Under the exit end of a tape machine's fixed rail, this block takes the thrust of an air cylinder and guides a 6 mm pin that steadies the end of the moving rail opposite. The cylinder's 8 mm rod pushes upstream with 13 N, or 45 N if its regulator is opened fully, 30 mm below the rail's underside and 20 mm behind its inner face; the rail is 25 mm wide, and from 9.5 mm upstream of the rod's tip to its end it is slotted between 9 and 19 mm behind that face. The pin lies square to the rail, 17.5 mm below it and 8 mm upstream of the rod's tip, and its end stands 30 mm in front of the inner face on 72 mm tape, 14 mm on 56 mm tape, where guidance must begin, and 30 mm behind it on 8 mm tape, when a recess opposite, 13 mm high and 19.5 mm deep, comes within 4.4 mm; 120 a year.

Thrust face and pin guide hang from the same piece of rail, so they are one block, milled from 6061 bar. It is 38 mm high, which puts 8 mm of metal below the rod's centre.

Two M4 screws come down through the rail, upstream of its slot where the underside is whole. With the regulator fully open the rod tries to tip the block about its upstream edge, 5 mm from the screws: 45 × 30/5/2 = 135 N each, which is little for M4.

A tongue reaches 19 mm in front of the rail. On 56 mm tape it holds the last 5 mm of the pin; on 72 mm tape the pin is free. On 8 mm tape the tongue enters the recess opposite with 4.9 mm left at its end, and its 12 mm height leaves 0.5 mm above and below. The 6.5 mm bore runs right through, because the pin then comes out at the back.

CAD program (build123d, mm):

```python
"""Rear press block. Its tongue takes the steady pin on tape up to 56 mm wide.

The origin lies on the rail's inner face, 11 mm above its underside and 1.5 mm upstream of the rod's tip; x points downstream, y to the front and z up.
"""

from typing import NamedTuple
from build123d import *

PX = (1, 0, 0)
PY = (0, 1, 0)
UP = (0, 0, 1)
CUT = Mode.SUBTRACT
HOME = Location()
CAP = "ISO4762"
GRUB = "ISO4026"
PITCH = {3: 0.5, 4: 0.7, 5: 0.8, 6: 1, 8: 1.25, 14: 2}


def seat(at, way, across=None):
    """A frame at a point, with its z along way."""
    return Plane(at, x_dir=across or (PY if abs(way[0]) > 0.999 else Vector(PX) - Vector(way) * way[0]), z_dir=way).location


def about(middle, size):
    return middle - size / 2, middle + size / 2


class Screws(NamedTuple):
    """A set of like screws. Each seat lies under a head, with its z pointing away from the work."""
    kind: str
    d: int
    length: int
    seats: list

    def on(self, *frames):
        return self._replace(seats=[f * s for f in frames for s in self.seats])

    def pair(self, frames):
        rear = [seat((s.position.X, -s.position.Y, s.position.Z), ((w := s.z_axis.direction).X, -w.Y, w.Z)) for s in self.seats]
        return self._replace(seats=[frames[0] * s for s in rear] + [frames[1] * s for s in self.seats])

    def side(self, k):
        half = len(self.seats) // 2
        return self._replace(seats=self.seats[k * half:(k + 1) * half])


def screws(kind, d, length, way, *points):
    return Screws(kind, d, length, [seat(p, way) for p in points])


DECK_Z = 130
PRESS_Z = 141
PRESS_BLOCK_X, PRESS_BLOCK_LOW, PRESS_BLOCK_W = (-17.5, 1.5), -49, 24.5
STEADY_X = -6.5
STEADY_Z = -28.5
STEADY_L = 19
PRESS_BLOCK_SCREWS = screws(CAP, 4, 25, UP, (-12.5, 9.5, 7.5), (-12.5, 19.5, 7.5))  # their heads sit in the rail, 18.5 above its underside


def block(x, y, z, mode=Mode.ADD):
    with Locations((min(x), min(y), min(z))):
        Box(abs(x[1] - x[0]), abs(y[1] - y[0]), abs(z[1] - z[0]), align=Align.MIN, mode=mode)


def boss(d, span, *places, mode=Mode.ADD):
    with Locations(*[p * Pos(0, 0, sum(span) / 2) for p in places or [HOME]]):
        Cylinder(d / 2, abs(span[1] - span[0]), mode=mode)


def bore(d, span, *places):
    boss(d, span, *places, mode=CUT)


def drilled(d, depth, *places):
    """Blind holes under the places, with the drill's point."""
    bore(d, (-depth, 0), *places)
    with Locations(*[p * Pos(0, 0, -depth) * Rot(180, 0, 0) for p in places]):
        Cone(d / 2, 0, 0.3 * d, align=(Align.CENTER, Align.CENTER, Align.MIN), mode=CUT)


def tapped(s, through=0, spare=2):
    """Tapped holes: through to that depth under the seat, or blind, spare pitches past the screw with the tap drill two more."""
    pitch, above = PITCH[s.d], 6 if s.kind == GRUB else 0
    bore(s.d, (-(through or s.length + spare * pitch), above), *s.seats)
    if not through:
        drilled(s.d - pitch, s.length + (spare + 2) * pitch, *s.seats)


def along_y(x, z):
    return seat((x, 0, z), PY)


with BuildPart() as part:
    block(PRESS_BLOCK_X, (-PRESS_BLOCK_W, 0), (PRESS_BLOCK_LOW, DECK_Z - PRESS_Z))
    block(PRESS_BLOCK_X, (0, STEADY_L), about(STEADY_Z, 12))
    bore(6.5, (-PRESS_BLOCK_W, STEADY_L), along_y(STEADY_X, STEADY_Z))
    tapped(PRESS_BLOCK_SCREWS.pair([HOME, HOME]).side(0))

result = part.part
```
